- Keeps tools and fingers off two bolted battery terminals that are always live. One cover goes over the pack's two output poles, a like one over the link between the rows: 20,000 a year.
- Datum: midway between two cell rows, y along them, z = 0 on the rows' flat covers.
- Terminals: M6 studs at x = ±27, y = -179.9, their tips 3.4 below z = 0. The openings above them in the row covers reach out to x = ±38.
- At the output poles, cable lugs point to +y; they are bare up to y = -165 and sleeved beyond.
- Screw bosses for 2.9 mm tapping screws, under the row covers, at x = ±24, y = -197. There is one on each row, and each row can sit up to 0.5 off its place, so their spacing of 48 can be up to 1.0 out.
- The rows end at y = -206.8.
- It must be flame-retardant, and the joints should be visible for inspection.

Nothing here needs depth, because the studs already end 3.4 mm below the top of the row covers. A flat sheet does the job: 1 mm clear flame-retardant polycarbonate, cut on a steel-rule die, which costs far less than a mould.

The outline is 88 x 52 mm with 4 mm corners. Across the rows it reaches x = ±44 and laps the openings by 6 mm. Along them it runs from the end of the rows to y = -154.8. That covers all the bare metal of the cable lugs and the first 10 mm of their sleeves, while the cables still pass out below its edge.

Two slots along x, 3.4 mm wide and 4.4 mm long, take the tapping screws, which go through both covers into the bosses, so no further fasteners are needed at that corner. Round 3.4 mm holes would be too tight: on 2.9 mm screws they allow the bosses' spacing to be only 0.5 mm out, and the play of the rows can put it 1.0 mm out. The slots allow 1.5 mm. The sheet is the same both ways up and symmetrical left to right, so one piece serves both places.

The part in OpenSCAD (millimetres):

```openscad
// Terminal cover. One keeps tools from the pack's two unfused poles, and one from the row link.

$fn = 96;
eps = 0.01;

CLEAR_3 = 3.4;  // clearance hole for M3
CELL_T = 50;
CELL_COUNT = 8;
PAD = 1.4;
CELL_PITCH = CELL_T + PAD;
PAD_Y = [for (k = [0 : CELL_COUNT]) (k - CELL_COUNT / 2) * CELL_PITCH];
END_LINER = 0.5;
ROW_HALF = PAD_Y[CELL_COUNT] + PAD / 2 + END_LINER;  // to the end plates
BOSS_X = 72;
BOSS_Y = 197;
ROW_COVER_T = 1;
ROW_PITCH = 192;
TERMINAL_COVER_W = 88;
TERMINAL_COVER_H = 52;
TERMINAL_COVER_R = 4;
TERMINAL_COVER_SCREWS = [for (s = [-1, 1]) [s * (ROW_PITCH / 2 - BOSS_X), -BOSS_Y]];
TERMINAL_COVER_PLAY = 1;  // the slots are longer than wide by this, for the play between the rows

// A rectangle between its edges, with rounded corners.
module span(x0, x1, y0, y1, r) {
    translate([x0 + r, y0 + r])
        offset(r = r)
            square([x1 - x0 - 2 * r, y1 - y0 - 2 * r]);
}

// Slots along x through the cover.
module slots(places, d, play) {
    for (p = places)
        hull()
            for (s = [-1, 1])
                translate([p[0] + s * play / 2, p[1], -eps])
                    cylinder(d = d, h = ROW_COVER_T + 2 * eps);
}

difference() {
    linear_extrude(height = ROW_COVER_T)
        span(-TERMINAL_COVER_W / 2, TERMINAL_COVER_W / 2,
             -ROW_HALF, TERMINAL_COVER_H - ROW_HALF, TERMINAL_COVER_R);
    slots(TERMINAL_COVER_SCREWS, CLEAR_3, TERMINAL_COVER_PLAY);
}
```
